- In a walking toy robot an upright shaft turns a level crank axle at the same speed. This is the gear at the shaft's lower end.
- Datum: the point where both axes cross at 90 degrees; heights go up the shaft.
- Its mate is a straight bevel gear with 12 teeth, module 0.8 at 4.8 mm pitch radius, and toe and heel 3.1 and 5.4 mm from the datum. The crank axle, 3.5 mm thick, runs through the datum.
- The shaft's tip is 2.5 mm thick, knurled, from 3.1 mm up to a shoulder at 8.65 mm. The shaft has no other lower bearing.
- A nylon beam has its underside at 5.7 mm, with a 4.75 mm hole for whatever runs in it.
- A spring pulls the shaft upward with 8 N, and the beam must take that thrust.
- 79 rpm; a clutch limits the torque to 0.09 N m. Greased; 60,000 a year.

Equal speed at a right angle means a twin of the mate's teeth: 12 of them, running to the crossing point, from 3.1 to 5.4 mm. At the clutch's limit the force at a mean radius of 4 mm is 0.09 / 0.004 = 22 N, or about 41 MPa at the tooth root. Acetal bears that, and moulding forms bevel teeth as easily as spur teeth.

The shaft has no lower bearing of its own, so the gear provides it. A 4.6 mm hub runs in the beam's hole with 0.15 mm of play and ends at 8.65 mm, against the shaft's shoulder. Pressing the gear home therefore sets its height.

Behind the teeth a flat back, 6.4 mm across, lies at 5.65 mm. The spring draws it against the beam, so spring and tooth thrust land on a greased ring about 0.8 mm wide. The 2.46 mm bore grips the knurls over its whole length. The mould's gate sits at the toe, where nothing runs.

The model, in CadQuery:

```python
"""Mitre gear. Pressed onto the walking shaft up to its shoulder. Its hub is the shaft's lower journal, and the clutch spring draws its back against the post's beam."""

import math
import cadquery as cq


def polar(radius, angle, centre=(0, 0)):
    return centre[0] + radius * math.cos(math.radians(angle)), centre[1] + radius * math.sin(math.radians(angle))


TIP_D = 2.5
KNURL_FIT = 0.04
BACKLASH = 0.07
ADDENDUM, DEDENDUM, TIP_LIMIT = 1.05, 1.3, 1.2  # in modules
MITRE_MODULE = 0.8
MITRE_TEETH = 12
MITRE_H = (3.1, 5.4, 5.65)
MITRE_BACK_D, MITRE_HUB_D, MITRE_HUB_L = 6.4, 4.6, 3

PRESSURE = math.radians(20)


def half_tooth(r, teeth, shift, module):
    """Half the angle that an involute tooth fills at radius r."""
    pitch = module * teeth / 2
    angle = math.acos(min(1, pitch * math.cos(PRESSURE) / r))
    return math.degrees((module * (math.pi / 2 + 2 * shift * math.tan(PRESSURE)) - BACKLASH) / (2 * pitch) + math.tan(PRESSURE) - PRESSURE - math.tan(angle) + angle)


def toothed(teeth, flank, z):
    """The outline of a wheel; flank: radius and half angle at the root, and at three points from there to the tip."""
    outline = cq.Workplane("XY", origin=(0, 0, z)).moveTo(*polar(flank[0][0], -flank[0][1]))
    for k in range(teeth):
        up, down, ahead = ([polar(r, 360 * i / teeth + s * a) for r, a in flank] for i, s in ((k, -1), (k, 1), (k + 1, -1)))
        outline = outline.lineTo(*up[1]).threePointArc(up[2], up[3]).lineTo(*down[3])
        outline = outline.threePointArc(down[2], down[1]).lineTo(*down[0]).lineTo(*ahead[0])
    return outline.close().val()


def flank_radii(teeth, shift, module):
    pitch = module * teeth / 2
    root, tip = pitch + module * (shift - DEDENDUM), pitch + module * min(shift + ADDENDUM, TIP_LIMIT)
    low = max(pitch * math.cos(PRESSURE), root + 0.2 * module)
    return root, low, (low + tip) / 2, tip


def mitre():
    """Straight bevel teeth that run to the apex at the origin, with the flanks of their back cone's spur gear."""
    toe, heel, thrust = MITRE_H
    cone, teeth = MITRE_MODULE * MITRE_TEETH / math.sqrt(2), MITRE_TEETH * math.sqrt(2)
    flank = []
    for r in flank_radii(teeth, 0, MITRE_MODULE):
        slope = math.tan(math.pi / 4 + math.atan(r / cone - 1))
        flank.append((slope, half_tooth(r, teeth, -0.1, MITRE_MODULE) * math.sqrt(2)))
    outlines = [toothed(MITRE_TEETH, [(h * slope, a) for slope, a in flank], h) for h in (toe, heel)]
    # the blank's seam lies in a gap between teeth
    blank = (
        cq.Workplane("XY")
        .circle(MITRE_MODULE * (MITRE_TEETH + 1.2) / 2)
        .extrude(thrust)
        .rotate((0, 0, 0), (0, 0, 1), 180 / MITRE_TEETH)
    )
    back = cq.Workplane("XY", origin=(0, 0, heel)).circle(MITRE_BACK_D / 2).extrude(thrust - heel)
    return cq.Workplane(obj=cq.Solid.makeLoft(outlines, True)).intersect(blank).union(back)


end = MITRE_H[2] + MITRE_HUB_L
hub = (
    cq.Workplane("XY", origin=(0, 0, MITRE_H[1]))
    .circle(MITRE_HUB_D / 2)
    .extrude(end - MITRE_H[1])
    .faces(">Z")
    .edges()
    .chamfer(0.2)
)
bore = cq.Workplane("XY").circle((TIP_D - KNURL_FIT) / 2).extrude(end + 1)

result = mitre().union(hub).cut(bore)
```
